A vertical ball screw hangs from its bearings by a lock nut, but a stationary retainer ring leaves no room for a spanner on the nut there, so a piece that turns with the screw must carry the force past it. The screw's journal is 20 mm in diameter, the upper bearing's inner ring is about 28.6 mm outside, and, measured up from that ring's face, the retainer reaches 8.5 mm with a 39 mm bore and the journal's M20 x 1 thread starts at 10 mm. The lock nut is 30 mm across flats, the pull is up to 3.75 kN besides the nut's own clamping force, the screw turns at 900 rpm, and 200 pieces are needed a year.

A plain sleeve does it, turned and bored from C45 in one chucking and then faced parallel, since a tilted face would bend the screw as the nut is tightened.

- Length 11 mm: the nut then clears the retainer by 2.5 mm, and it clamps before it reaches the start of the thread at 10 mm.
- Outside 28 mm: it presses on the inner ring only, and clears the retainer's bore by 5.5 mm all round.
- Bore 20.1 mm: it slips over the journal.

One end has 0.5 mm chamfers inside and out. That is the smallest face, 21.1 to 27 mm in diameter, or 223 mm². The 3.75 kN pull gives 17 MPa there, which leaves steel ample room for the clamping force.

The part in CadQuery (millimetres):

```python
"""Spacer."""

import cadquery as cq

LEAD_IN = 0.5
SPACER_D, SPACER_BORE, SPACER_L = 28, 20.1, 11

bore, rim = SPACER_BORE / 2, SPACER_D / 2

result = (
    cq.Workplane("XZ")
    .polyline(
        [
            (bore + LEAD_IN, 0),
            (rim - LEAD_IN, 0),
            (rim, LEAD_IN),
            (rim, SPACER_L),
            (bore, SPACER_L),
            (bore, LEAD_IN),
        ]
    )
    .close()
    .revolve(360, (0, 0, 0), (0, 1, 0))
)
```
